In a robot's wrist joint, the fixed toothed ring of a strain wave gear sits outside one cheek of a fork, and the wrist turns on a ball bearing inside that cheek. One part must centre both on the cheek. Take the ring's inner face as datum, with depths counted toward the fork.

- Toothed ring: 110 outside, 14 wide, twelve holes for M5 on a circle of 100. The screws run on into the cheek.
- Cheek: 8 thick, from depth 4 to 12, with a bore of 90 H7 and a recess of 115 outside it.
- Bearing: 90 × 115 × 13, from depth 15 to 28. Its inner ring stands still and is bonded on.
- The gear's flexible cup, 81 across, turns inside all this down to depth 24.

The gear's peak is 333 N m, and the bearing takes up to 2 kN across the axis. 300 a year.

Everything here is round and must share one axis, so it is a turned part, made from hollow C45 bar.

A tube goes through the cheek and on into the bearing. It is ground to 89.98, which gives 0.02 of play in the cheek's 90 bore and under the bonded inner ring. Its bore of 85 leaves the cup 2 mm all round.

That makes the wall only 2.5 thick, but the tube is wide and short. With 2 kN at the bearing's middle, 9.5 from the cheek, the stress is 2000 × 9.5 / 14,600 = 1.3 MPa.

A flange 4 thick fills the space between cheek and toothed ring. Its rim, 114 across, rises 2.5 round the ring and centres it at 110.

The twelve M5 pass through 5.5 holes in the flange and hold toothed ring, flange and cheek together. The peak torque asks 333 / (12 × 0.05) = 555 N of friction from each.

The model, in build123d:

```python
"""The wrist joint's trunnion: z = 0 is the toothed ring's inner face, and the fork lies below, so depths are negative z."""

import math
from typing import NamedTuple
from build123d import *

LEAD_IN = 0.6
CLEAR = {3: 3.4, 4: 4.5, 5: 5.5, 6: 6.6, 8: 9, 10: 11, 12: 13.5, 14: 15.5}


class Seat(NamedTuple):
    """A round machined face or bore, cut down to its floor."""
    name: str
    floor: Plane
    d: float
    height: float
    cored: float = 0  # the hole that is there before the cut
    fit: bool = False  # H7, with a lead-in at its mouth
    spigot: float = 0  # what is left standing in the middle


class Flat(NamedTuple):
    """A machined face or pocket within corners (x, y, radius)."""
    name: str
    floor: Plane
    corners: list
    height: float


class Bow(NamedTuple):
    """A milled slot along an arc about its floor's origin."""
    name: str
    floor: Plane
    radius: float
    middle: float
    sweep: float
    width: float
    height: float


class Holes(NamedTuple):
    """Like holes, down from a face; a counterbore rises from that face."""
    name: str
    face: Plane
    at: list
    d: float
    depth: float
    pitch: float = 0  # of a tapped hole
    pilot: float = 0  # the tapping drill's depth
    counterbore: tuple = ()  # diameter, height
    reamed: bool = False


def tapping_drill(holes):
    return round(holes.d - holes.pitch, 1)


def passing(name, face, at, size, depth, counterbore=()):
    return Holes(name, face, at, CLEAR[size], depth, counterbore=counterbore)


def level(z, way=1, at=(0, 0)):
    return Plane((*at, z), x_dir=(1, 0, 0), z_dir=(0, 0, way))


def polar(radius, angle):
    return radius * math.cos(math.radians(angle)), radius * math.sin(math.radians(angle))


def bolt_circle(d, count, start=0):
    return [polar(d / 2, start + 360 * k / count) for k in range(count)]


def outline(corners, plane=Plane.XY):
    """A face within corners (x, y) or (x, y, radius)."""
    points, edges, last, first = [Vector(c[0], c[1]) for c in corners], [], None, None
    for k, corner in enumerate(corners):
        tip, radius = points[k], corner[2] if len(corner) > 2 else 0
        back, ahead = (points[k - 1] - tip).normalized(), (points[(k + 1) % len(points)] - tip).normalized()
        half = math.acos(back.dot(ahead)) / 2
        start, stop = tip + back * (radius / math.tan(half)), tip + ahead * (radius / math.tan(half))
        if last is None:
            first = start
        elif (start - last).length > 1e-6:
            edges.append(Edge.make_line(last, start))
        if radius:
            edges.append(Edge.make_three_point_arc(start, tip + (back + ahead).normalized() * (radius / math.sin(half) - radius), stop))
        last = stop
    if (first - last).length > 1e-6:
        edges.append(Edge.make_line(last, first))
    face = Face(Wire(edges))
    return plane * (face if face.normal_at().Z > 0 else -face)


def turned(profile, plane=Plane.XY):
    """A body of revolution about the plane's normal, from corners (radius, height)."""
    return plane * Solid.revolve(outline(profile, Plane.XZ), 360, Axis.Z)


def bow_face(f, width):
    with BuildSketch() as slot:
        with BuildLine(mode=Mode.PRIVATE) as path:
            CenterArc((0, 0), f.radius, f.middle - f.sweep / 2, f.sweep)
        SlotArc(path.wire(), width)
    return f.floor * slot.face()


def cutters(f):
    """What a seat, a flat, a bow or a group of holes takes away."""
    if isinstance(f, Bow):
        return [Solid.extrude(bow_face(f, f.width), f.floor.z_dir * f.height)]
    if isinstance(f, Flat):
        return [Solid.extrude(outline(f.corners, f.floor), f.floor.z_dir * f.height)]
    if isinstance(f, Seat):
        r, inner = f.d / 2, f.spigot / 2
        mouth = [(r, f.height - LEAD_IN), (r + LEAD_IN, f.height)] if f.fit else [(r, f.height)]
        return [turned([(inner, 0), (r, 0), *mouth, (inner, f.height)], f.floor)]
    top = [(0, f.counterbore[1]), (f.counterbore[0] / 2, f.counterbore[1]), (f.counterbore[0] / 2, 0)] if f.counterbore else [(0, 0)]
    tip = [(tapping_drill(f) / 2, -f.depth), (tapping_drill(f) / 2, -f.pilot), (0, -f.pilot)] if f.pitch else [(0, -f.depth)]
    hole = turned([*top, (f.d / 2, 0), (f.d / 2, -f.depth), *tip])
    return [place * hole for place in places(f)]


def machine(*features):
    """Cuts the seats and flats, then the holes, into the part that is being built."""
    for holes in (False, True):
        if cuts := [cut for f in features if isinstance(f, Holes) == holes for cut in cutters(f)]:
            add(cuts, mode=Mode.SUBTRACT)


def places(holes, frame=Location(), lift=0):
    """Where each hole of a group lies, or the head of its screw."""
    return [frame * holes.face.location * Pos(x, y, lift) for x, y in holes.at]


SPLINE_D = 110
SPLINE_BOLTS = bolt_circle(100, 12, 15)
TRUNNION_FLANGE = (114, 4)
TRUNNION_BORE = 85
TRUNNION_END = -28
NEAR_BEARING = (90, 115, 13)
TRUNNION_PLAY = 0.02
SPLINE_LIP = 2.5
TRUNNION_SCREWS = passing("Set screws", level(0), SPLINE_BOLTS, 5, TRUNNION_FLANGE[1])


def trunnion_profile():
    bore, tube, rim, pilot, back, c = TRUNNION_BORE / 2, (NEAR_BEARING[0] - TRUNNION_PLAY) / 2, TRUNNION_FLANGE[0] / 2, SPLINE_D / 2, -TRUNNION_FLANGE[1], LEAD_IN
    return [(bore, TRUNNION_END), (tube - c, TRUNNION_END), (tube, TRUNNION_END + c), (tube, back), (rim, back), (rim, SPLINE_LIP), (pilot + c, SPLINE_LIP), (pilot, SPLINE_LIP - c), (pilot, 0), (bore, 0)]


with BuildPart() as trunnion:
    add(turned(trunnion_profile()))
    machine(TRUNNION_SCREWS)

result = trunnion.part
```
